This is the core of a drive wheel on a small indoor robot: it joins a gearmotor's shaft to a rubber tyre. We need 300 a year.

Datum: the side of the robot's body, on the wheel's axis. The 3 mm steel shaft stands out 8.5 mm and has a flat that leaves 2.5 mm. The wheel must turn clear of the body by about 1 mm.

The tyre is 19 mm wide. Its bore is 34.7 mm over the middle 9 mm and narrows at 45° to 30.7 mm at two beads, each 3 mm wide. Six keys, 4 mm round the rim and 6 mm across it, stand 0.6 mm inward at the middle. The tyre is stretched on by hand and must come off again without glue.

The wheel carries 2.4 N and slips on the floor at 0.05 N m, but if a child holds it, the motor's full 0.134 N m comes through. It works dry, at room temperature.

The shaft fit decides the process settings: PLA, printed on the inner face with the axis upright, so that the bore comes out round.

The bore is a D, 3.2 mm across and 7.6 deep. Its floor stops the shaft before the wheel can touch the body. The flat carries the torque. A held wheel loads its edge, over 6.4 mm, with 3 x 134 / (1.12² x 6.4) = 50 MPa, near PLA's limit: to be tested. Prints scatter by about 0.1 mm, so two pointed ribs opposite the flat are left for the shaft to crush. They press it on the flat without a set screw.

Outside, a 35.5 mm band stands between two 31.5 mm seats, each 0.8 mm over the tyre's bore, so the rubber grips. The 45° flanks let the beads slide over and print without support. Six pockets take the keys with 0.25 mm of play. The outer face has a shallow dish and a ring of 36 dots.

CAD program (CadQuery, mm):

```python
"""Hub. The origin is on the wheel's axis at the hub's inner face, 1 mm out from the side of the body; z points away from the body."""

import math

import cadquery as cq

WHEEL_W = 19
SLIDE_PLAY = 0.25
HUB_D, HUB_CHAMFER, DISH_D, DISH_DEPTH = 31.5, 0.4, 24, 1
DOT_SIZE, DOT_CIRCLE_D, DOT_COUNT = (1.5, 1.2), 27, 36
BORE_PLAY, BORE_DEPTH = 0.1, 7.6  # the bore's floor stops the wheel short of the chassis
CRUSH, CRUSH_D, CRUSH_ANGLE, CRUSH_START, FLAT_GRIP = 0.1, 1, 45, 3.5, 0.05
KEY_COUNT, KEY_W, KEY_L, KEY_H = 6, 4, 6, 1
BAND_D, BEAD_W = 35.5, 3
SHAFT_D = 3
SHAFT_FLAT = 2.5


def wheel_rim(shrink=0):
    """Section of the hub's rim about the wheel's middle: a raised band between two seats for the tyre's beads."""
    half, bead_r, band_r = WHEEL_W / 2, (HUB_D - shrink) / 2, (BAND_D - shrink) / 2
    upper = [(band_r, half - BEAD_W - band_r + bead_r), (bead_r, half - BEAD_W), (bead_r, half), (0, half)]
    lower = [(x, -y) for x, y in reversed(upper)]
    return cq.Workplane("XZ").polyline(upper + lower).close()


bore_r, rib_r = SHAFT_D / 2 + BORE_PLAY, (SHAFT_D + CRUSH_D) / 2 - CRUSH
hub = wheel_rim().revolve(360, (0, 0, 0), (0, 1, 0)).translate((0, 0, WHEEL_W / 2))
hub = hub.edges("<Z or >Z").chamfer(HUB_CHAMFER)

# Dished face inside a ring of dots
dish = cq.Solid.makeCone(DISH_D / 2 - DISH_DEPTH, DISH_D / 2, DISH_DEPTH, cq.Vector(0, 0, WHEEL_W - DISH_DEPTH))
dots = (
    cq.Workplane("XY", origin=(0, 0, WHEEL_W - DISH_DEPTH))
    .polarArray(DOT_CIRCLE_D / 2, 0, 360, DOT_COUNT)
    .rect(*DOT_SIZE)
    .extrude(DISH_DEPTH)
    .edges("|Z")
    .fillet(0.4)
)
hub = hub.cut(dish).cut(dots)

# D bore for the N20 shaft, with a lead-in: the flat carries the torque
flat_y = SHAFT_FLAT - SHAFT_D / 2 - FLAT_GRIP
flat_x = math.sqrt(bore_r**2 - flat_y**2)
bore = (
    cq.Workplane("XY")
    .moveTo(-flat_x, flat_y)
    .threePointArc((0, -bore_r), (flat_x, flat_y))
    .close()
    .extrude(BORE_DEPTH)
)
hub = hub.cut(bore).cut(cq.Solid.makeCone(bore_r + 0.4, 0, bore_r + 0.4))

# Two pointed ribs, which the shaft crushes, press it on the flat: 0.2 tight across, twice the print's scatter
rib = (
    cq.Workplane("XZ")
    .polyline([(0, CRUSH_START - CRUSH_D), (CRUSH_D / 2, CRUSH_START), (CRUSH_D / 2, BORE_DEPTH), (0, BORE_DEPTH)])
    .close()
    .revolve(360, (0, 0, 0), (0, 1, 0))
    .translate((rib_r, 0, 0))
)
for angle in (270 - CRUSH_ANGLE, 270 + CRUSH_ANGLE):
    hub = hub.union(rib.rotate((0, 0, 0), (0, 0, 1), angle))

# Pockets for the tyre's keys
pockets = (
    cq.Workplane("XY", origin=(0, 0, WHEEL_W / 2))
    .polarArray(BAND_D / 2, 0, 360, KEY_COUNT)
    .box(2 * (KEY_H + SLIDE_PLAY), KEY_W + SLIDE_PLAY, KEY_L + SLIDE_PLAY)
)
result = hub.cut(pockets)
```
